Under the power board of a racing quadcopter, wet grit can collect on the frame plate and bridge the solder joints. A barrier is needed on that plate, 10,000 a year. The board is 36 x 51 mm, runs at 11.1 V and has its underside 2.5 mm above the plate. Four M3 screws on a 30.5 mm square pass up through both, with 5 mm spacers round them pressing down on the barrier. Walls stand on both sides, 38 mm apart. Solder ends may reach 1.5 mm below the board.

The barrier must stay insulating when damp and keep clear of the solder ends. PET film absorbs little water and doesn't creep much under the spacers, so I die cut it from 0.5 mm sheet. That leaves 2 mm under the board, or 0.5 mm below the longest solder end.

It is 51 mm long, like the board, but 37.8 mm wide, so it covers the plate almost from wall to wall with 0.1 mm free on each side. Grit then has no bare strip of plate beside the board to settle on, but it can still settle on the film. The film alone therefore doesn't stop wet grit from bridging the joints: a layer 0.5 mm deep reaches the longest solder ends, where the bare plate would take 1 mm. So I ask the power board's designer to have every soldered joint underneath brushed with silicone conformal coating, 0.1 to 0.2 mm thick over the solder ends, after the last lead is soldered in and before the board goes on. The spacers' seats stay bare. Of the 0.5 mm below the longest end, the thickest coating leaves 0.5 - 0.2 = 0.3 mm, so the film still lies clear. Four 3.2 mm holes pass the screws, and the spacers clamp the sheet. The corners have a 2 mm radius so they don't lift or tear.

The model, in CadQuery:

```python
"""Insulator."""

import cadquery as cq

M3_CLEAR = 3.2
PLATE_X = 19
STACK_PITCH = 30.5
BOARD_R = 2
POWER_BOARD_L = 51
INSULATOR_T = 0.5

result = (
    cq.Workplane("XY")
    .box(2 * PLATE_X - 0.2, POWER_BOARD_L, INSULATOR_T, centered=(True, True, False))
    .edges("|Z")
    .fillet(BOARD_R)
    .faces("<Z")
    .workplane(origin=(0, 0, 0))
    .rarray(STACK_PITCH, STACK_PITCH, 2, 2)
    .hole(M3_CLEAR)
)
```
